The pilot's camera needs a housing in the quadcopter's nose that lets it tilt from level to at least 40 degrees and stay where it is set.

Datum: body centre, y toward the tail, z from the bottom plate's top face.
- Camera: 20 mm wide, M2 threads 3 mm deep in both sides, at the pivot and 5.5 mm below it. Pivot at y = -53.3, z = 17.8. Screws are M2 x 5.
- Lens guard: 25.4 mm wide, turns with the camera, its back 9.2 mm from the pivot.
- Deck: underside at z = 30, with holes for 2.2 x 8 tapping screws at (±12.4, -31.5) and (±12.4, -51.8). A round-ended notch, 26.6 mm wide and open to the front, reaches back to y = -50.7; the lens guard swings up through it.
- Standoffs: hexagons 5 mm across flats at (±22.4, -31.5).
- Bottom plate: a 2 mm thick tongue with an M3 hole at (0, -61). It is 8.5 mm wide there, and its rounded tip ends at y = -64.8.
- Propellers: 64.7 mm radius about (±86.5, -68.5), level with the top of the housing. Do not touch them.

It is the first thing to hit the ground. 200 a year.

Undercuts on every side and only 200 a year point to printing. Sintered PA12 needs no supports and is tough enough for the nose.

The camera bay is 20.3 mm wide. Each cheek is 2.5 mm thick at the screws, so an M2 x 5 enters the camera by about 2.3 mm. An arc slot of 5.5 mm radius guides the second screw, ends the tilt at 0 and 45 degrees, and lets that screw clamp it. The heads lie in recesses 12 mm wide, open downward so that no thin rim is left.

Ahead of the pivot the bay widens to 26.6 mm, and the cheeks end in an 8.8 mm radius, 0.4 mm inside the lens guard's sweep.

A 6 mm thick roof takes the four tapping screws in 1.7 mm pilot holes. Two sleeves, 7 mm long, fit round the standoffs and take side blows. A 1.2 mm chin lies on the tongue, with a bumper round its tip. The roof passes the propellers by 2.8 mm, which is tight.

The part in build123d (millimetres):

```python
"""Nose pod. z = 0 lies 6 mm below the bottom plate's top face."""

import math
from build123d import *

MOTOR_X, MOTOR_Y, ARM_ANGLE = 86.5, 68.5, 30
PLATE_T, ARM_T, POST_H = 2, 6, 22
ARM_Z = 6
BOTTOM_Z, ARM_TOP = ARM_Z - PLATE_T, ARM_Z + ARM_T
CLAMP_TOP = ARM_TOP + PLATE_T
DECK_Z = CLAMP_TOP + POST_H
M3_CLEAR = 3.2
M2_CLEAR = 2.2
FIT = 0.2
ARM_BOLTS = (74, 90)  # from the motor


def on_arm(back):
    """(x, y) of a point on the rear right arm's centre line, so far from its motor."""
    return MOTOR_X - back * math.cos(math.radians(ARM_ANGLE)), MOTOR_Y - back * math.sin(math.radians(ARM_ANGLE))


def pair(x, y):
    return [(-x, y), (x, y)]


POST_X, POST_Y = on_arm(ARM_BOLTS[0])
SLEEVE_D = 8.2
SLEEVE_BORE = 6.2
NOSE_BOLT = (0, -61)
BOTTOM_SIDE = [(3.6, -64.8, 3), (4.8, -58, 6), (15.5, -47.5, 10), (33, -45, 1.5), (33, -37, 3), (23, -21, 10), (23, 15, 10), (32, 35, 3), (28, 41, 3),
               (10, 31, 6)]
BAY_HALF = 13.3
POD_SCREWS = pair(12.4, -31.5) + pair(12.4, -51.8)
POD_PILOT = 1.7
PIVOT_Y, PIVOT_Z, TILT, LOCK_R = -53.3, 23.8, 45, 5.5
CAMERA_SIZE = (20, 12, 19.5)
HOOD_Z = 9.2
ROOF_T, SLEEVE_H, CHEEK_X, CHEEK_T, CHIN_T = 6, 7, CAMERA_SIZE[0] / 2 + 0.15, 2.5, 1.2
CAMERA_SEAT, CAMERA_SEAT_R = (PIVOT_Y - 1, PIVOT_Z - 2.3), 6  # y, z; the recess for the camera screws' heads
NOSE_ROOF = [(17.2, -67, 1), (20.2, -56, 12), (23.4, -37, 0), (POST_X, -28, 0)]
NOSE_WAIST = [(15.8, -65, 1), (18.5, -55, 1), (19.5, -41, 1)]
NOSE_KEEL = [(11.6, -56, 1), (13, -52, 1), (13, -42.2, 1)]
CHIN_SIDE = [(4.6, -66, 3.8), (5.8, -58, 0.5), (11, -58, 1), (13.2, -52, 1), (13.2, -42, 1)]
DOWN = (Align.CENTER, Align.CENTER, Align.MAX)


def rounded(corners):
    """A polygon through (x, y, radius) corners."""
    area = sum(a[0] * b[1] - a[1] * b[0] for a, b in zip(corners, corners[1:] + corners[:1]))
    with BuildSketch() as sketch:
        Polygon(*[c[:2] for c in (corners if area > 0 else corners[::-1])], align=None)
        for x, y, radius in corners:
            if radius:
                fillet(sketch.vertices().sort_by_distance((x, y, 0))[0], radius)
    return sketch.sketch


def about_y(side):
    """An outline from its right half."""
    return rounded(side + [(-x, y, r) for x, y, r in side[::-1] if x])


def lock_screw(tilt):
    """(y, z) of the camera's clamping screws at that tilt."""
    return PIVOT_Y - LOCK_R * math.sin(math.radians(tilt)), PIVOT_Z - LOCK_R * math.cos(math.radians(tilt))


roof_z, chin_top = DECK_Z - ROOF_T, ARM_Z + CHIN_T
with BuildPart() as pod:
    loft([about_y(NOSE_KEEL).moved(Pos(Z=chin_top)), about_y(NOSE_WAIST).moved(Pos(Z=roof_z))])
    extrude(about_y(NOSE_ROOF).moved(Pos(Z=roof_z)), ROOF_T)
    with Locations((0, -36, chin_top)):  # camera bay
        Box(2 * CHEEK_X, 40, 40, align=(Align.CENTER, Align.MAX, Align.MIN), mode=Mode.SUBTRACT)
    with BuildSketch(Plane.YZ):  # the lens guard's sweep
        with Locations((PIVOT_Y - 1, chin_top)):
            Rectangle(20, 40, align=(Align.MAX, Align.MIN))
        with Locations((PIVOT_Y, PIVOT_Z)):
            Circle(HOOD_Z - 2 * FIT, mode=Mode.SUBTRACT)
    extrude(amount=BAY_HALF, both=True, mode=Mode.SUBTRACT)
    extrude(about_y(CHIN_SIDE).moved(Pos(Z=ARM_Z)), CHIN_T)
    with BuildSketch(Plane.XY.offset(BOTTOM_Z)):  # bumper round the bottom plate's tip
        add(about_y(CHIN_SIDE))
        offset(about_y(BOTTOM_SIDE), FIT, mode=Mode.SUBTRACT)
        with Locations(NOSE_BOLT):
            Rectangle(2 * BAY_HALF, 20, align=(Align.CENTER, Align.MAX), mode=Mode.INTERSECT)
    extrude(amount=PLATE_T)
    with BuildSketch(Plane.YZ):  # pivot, and the arc that ends the tilt
        with Locations((PIVOT_Y, PIVOT_Z)):
            Circle(M2_CLEAR / 2)
        with BuildLine() as arc:
            ThreePointArc(lock_screw(1), lock_screw(TILT / 2), lock_screw(TILT - 1))
        SlotArc(arc.edge(), M2_CLEAR)
    extrude(amount=POST_X, both=True, mode=Mode.SUBTRACT)
    with BuildSketch(Plane.YZ.offset(CHEEK_X + CHEEK_T)):  # seat of the camera screws, open toward the chin so that no thin rim stands
        with Locations(CAMERA_SEAT):
            Circle(CAMERA_SEAT_R)
            Rectangle(2 * CAMERA_SEAT_R, CAMERA_SEAT[1] - chin_top, align=(Align.MAX, Align.MAX))
    seat = extrude(amount=10, mode=Mode.SUBTRACT)
    mirror(seat, Plane.YZ, mode=Mode.SUBTRACT)
    with Locations(*[(x, y, DECK_Z) for x, y in pair(POST_X, -POST_Y)]):
        Cylinder(SLEEVE_D / 2, SLEEVE_H, align=DOWN)
        Hole(SLEEVE_BORE / 2, SLEEVE_H)
    with Locations(*[(x, y, DECK_Z) for x, y in POD_SCREWS]):
        Hole(POD_PILOT / 2, ROOF_T + 0.5)
    with Locations(NOSE_BOLT):
        Hole(M3_CLEAR / 2 + 0.1)

result = pod.part
```
